Sticky tape, 25 mm wide, has just been pressed onto the top of a glass plate, with 12.5 mm hanging out past the edge. The next roller turns that strip down past the edge, and a soft grooved wheel behind it then presses it on. Please design it.

Neighbours, measured from the inner face of the head plate:
- A fixed steel pin, 9.9 mm across, carries the roller. A second plate closes it off at 35 mm.
- The glass edge lies at 18 mm; the glass continues toward the head plate.
- The glass is 6 mm thick. Its top is 10.5 mm below the pin's axis.
- The wheel that presses the tape on is 80 mm across and reaches from 5 to 33 mm. Its axis lies 48 mm ahead of the pin's and 29.2 mm above it.

The head moves along the edge at up to 1 m/s. The tape pulls with only a few newtons. The roller must not scratch glass, and there is no lubrication. 60 a year.

Two diameters do the work. A 20 mm barrel runs over the glass with 0.5 mm to spare and keeps the tape from lifting. Past the edge a 30 mm flange reaches 4.5 mm below the glass top, three quarters of the edge's height, and carries the loose strip down with it. It can hardly be larger: the axes of roller and press wheel are 56.2 mm apart, which leaves 56.2 - 40 - 15 = 1.2 mm between them.

The step is a short cone that begins 1.7 mm outside the edge, so the tape bends over a slope and the flange never rubs the glass.

I turn it from acetal, which is softer than glass and runs dry on steel. At 1 m/s the bore slides at 0.5 m/s. With a few newtons on 10 x 34 mm the pressure is near 0.01 MPa, so it needs no bearing. The bore is 10 mm, 0.1 over the pin. The length of 34.4 mm leaves 0.6 mm end play between the plates. Both ends have small chamfers.

The part in build123d (millimetres):

```python
"""Fold roller. Its axis is z; z = 0 is the barrel's end, 0.3 mm off the head plate with the end play shared evenly."""

from build123d import *

LEAD_IN = 0.5
FOLD_ROLLER, ROLLER_BORE = [(20, 0), (20, 19.4), (30, 20.6), (30, 34.4)], [(10, 0), (10, 34.4)]  # its flange turns the tape down the edge


def outline(plane, corners):
    """A plate's outline; a corner's third number is its radius."""
    with BuildSketch() as plate:
        with BuildLine():
            Polyline(*(c[:2] for c in corners), close=True)
        make_face()
        for u, v, r in (c for c in corners if len(c) == 3):
            fillet(plate.vertices().sort_by_distance((u, v, 0))[0], r)
    return plane * plate.sketch


def chamfered(steps, sign=1):
    """A turned contour of (diameter, z) with a lead-in at both ends; sign -1 for a bore."""
    (d0, z0), (d1, z1) = steps[0], steps[-1]
    return [(d0 - sign * 2 * LEAD_IN, z0), (d0, z0 + LEAD_IN), *steps[1:-1], (d1, z1 - LEAD_IN), (d1 - sign * 2 * LEAD_IN, z1)]


def half_section(outer, bore=None):
    inner = chamfered(bore, -1) if bore else [(0, outer[0][1]), (0, outer[-1][1])]
    return outline(Plane.XZ, [(d / 2, z) for d, z in chamfered(outer) + inner[::-1]])


with BuildPart() as roller:
    revolve(half_section(FOLD_ROLLER, ROLLER_BORE), Axis.Z)

result = roller.part
```
